This upright forms the rear of a cabinet's glazed left side, 531 mm high between bottom and top boards, and takes up to 200 N down and 85 N on a shelf pin. From its lower end and rear edge: cam bolts for 15 mm cams enter both ends 18 mm in, on the middle of 15 mm board, with cam centres 24 mm from the ends; a 5 mm pin goes 6.5 mm into the inner face at 258 up, 23 in; 16 mm screws through a 3 mm back meet the rear edge at 85.5, 265.5 and 445.5. Three 15 mm thick rails reach the front edge, at 55 mm, their inner 9 mm running 7 mm further than their outer 6 mm, with 6 mm dowels standing 15 mm out at 12, 32, 257.5, 273.5, 499 and 519 up. Between rails, 3 mm panes lie against the 6 mm outer lip, held by soft strips with 3.5 mm barbed tongues; 5,000 a year.

The rails' stepped ends decide the front edge: a rebate 7 mm wide and 9 deep runs the full height, so the rails fill it and the panes lie in what remains. A slot 2 mm wide and 4 deep, just behind the glass, grips the strips' tongues. All of it is routed in 15 mm MDF, 55 mm wide, which is glued bare and sprayed with its frame.

Cam bores are 15 mm across and 12 deep, leaving 3 mm behind the outer face. Bolt bores of 8 mm run 20 mm in from the ends. Dowel holes go 16 mm beyond the rebate and stay 7 mm clear of the cam bores.

The pin hole is 8.5 mm deep and stays 6.5 mm from the nearest dowel hole. Back screws get 2 mm pilots, 14 mm deep, in the middle of the edge.

The part in FreeCAD (millimetres):

```python
"""Left rear stile. x runs up from mid-height (the lower end is at x = -265.5), y forward from the rear edge, z inward from the outer face."""

import FreeCAD as App
import Part
from FreeCAD import Vector

DEPTH = 356
HEIGHT = 606
BOARD = 15
EASE = 0.6  # broken edges
SETBACK = 50  # divider and shelves stand behind both doors
NOTCH_DEEP = 2.5
BACK_T = 3
PLINTH_H = 57
FOOT_H = 3
STILE = 55
SIDE_LIP = 6
REBATE = 7  # for the glass, on the inner face of every frame
GLASS = 3
SLOT_W, SLOT_DEEP = 2, 4  # takes the glazing strip's tongue
CAM_D, CAM_B, CAM_INSET = 15, 24, 18
CAM_HOLE = 12
BOLT_BORE = 8
BOLT_REACH = 20
DOWEL_D = 6
DOWEL_L = 30
SIDE_DOWELS = (12, 32)
MIDDLE_DOWELS = (-8, 8)
PIN_D, PIN_IN, PIN_INSET = 5, 6.5, 22
SCREW_L = 16
SCREW_PILOT = 2
BACK_SCREW_Z = (-180, 0, 180)
SPARE = 1  # a blind hole is this much deeper than what goes in
FLOOR_Z, CEILING_Z = FOOT_H + PLINTH_H, HEIGHT - BOARD
SIDE_H = CEILING_Z - FLOOR_Z
SHELF_W = DEPTH - SETBACK - SPARE
PIN_Y = (SETBACK + PIN_INSET, SETBACK + SHELF_W - PIN_INSET)  # a shelf fits either way round
PIN_DROP = (BOARD + PIN_D) / 2 - NOTCH_DEEP  # below the shelf's middle
SIDE_DOWEL_Z = [s * (SIDE_H / 2 - v) for s in (-1, 1) for v in SIDE_DOWELS] + list(MIDDLE_DOWELS)
LEFT = -1
BOTH = (LEFT, 1)
HALF_DOWEL = DOWEL_L / 2 + SPARE
BACK_PILOT = SCREW_L - BACK_T + SPARE


def frame_bar(length, width, thick, lip):
    """Rebated for the glass and slotted for its strip."""
    shoulder = width - REBATE
    slot_z = lip + GLASS
    profile = [
        (0, 0),
        (width, 0),
        (width, lip),
        (shoulder, lip),
        (shoulder, slot_z),
        (shoulder - SLOT_DEEP, slot_z),
        (shoulder - SLOT_DEEP, slot_z + SLOT_W),
        (shoulder, slot_z + SLOT_W),
        (shoulder, thick),
        (0, thick),
        (0, 0),
    ]
    wire = Part.makePolygon([Vector(-length / 2, y, z) for y, z in profile])
    bar = Part.Face(wire).extrude(Vector(length, 0, 0))
    outer_face = min(bar.Faces, key=lambda f: f.CenterOfMass.z)
    return bar.makeChamfer(EASE, outer_face.Edges)


hand = LEFT

cams = [
    Part.makeCylinder(CAM_D / 2, CAM_HOLE, Vector(s * (SIDE_H / 2 - CAM_B), CAM_INSET, BOARD), Vector(0, 0, -1))
    for s in BOTH
]
dowels = [
    Part.makeCylinder(DOWEL_D / 2, REBATE + HALF_DOWEL, Vector(x, STILE, BOARD / 2), Vector(0, -1, 0))
    for x in SIDE_DOWEL_Z
]
back_screws = [
    Part.makeCylinder(SCREW_PILOT / 2, BACK_PILOT, Vector(x, 0, BOARD / 2), Vector(0, 1, 0))
    for x in BACK_SCREW_Z
]
pin = Part.makeCylinder(
    PIN_D / 2,
    PIN_IN + 2 * SPARE,
    Vector(hand * PIN_DROP, DEPTH - PIN_Y[1], BOARD),
    Vector(0, 0, -1),
)
bolts = [
    Part.makeCylinder(BOLT_BORE / 2, BOLT_REACH, Vector(s * SIDE_H / 2, CAM_INSET, BOARD / 2), Vector(-s, 0, 0))
    for s in BOTH
]

stile = frame_bar(SIDE_H, STILE, BOARD, SIDE_LIP)
for hole in cams + dowels + back_screws + [pin] + bolts:
    stile = stile.cut(hole)

result = stile.removeSplitter()
Part.show(result)
```
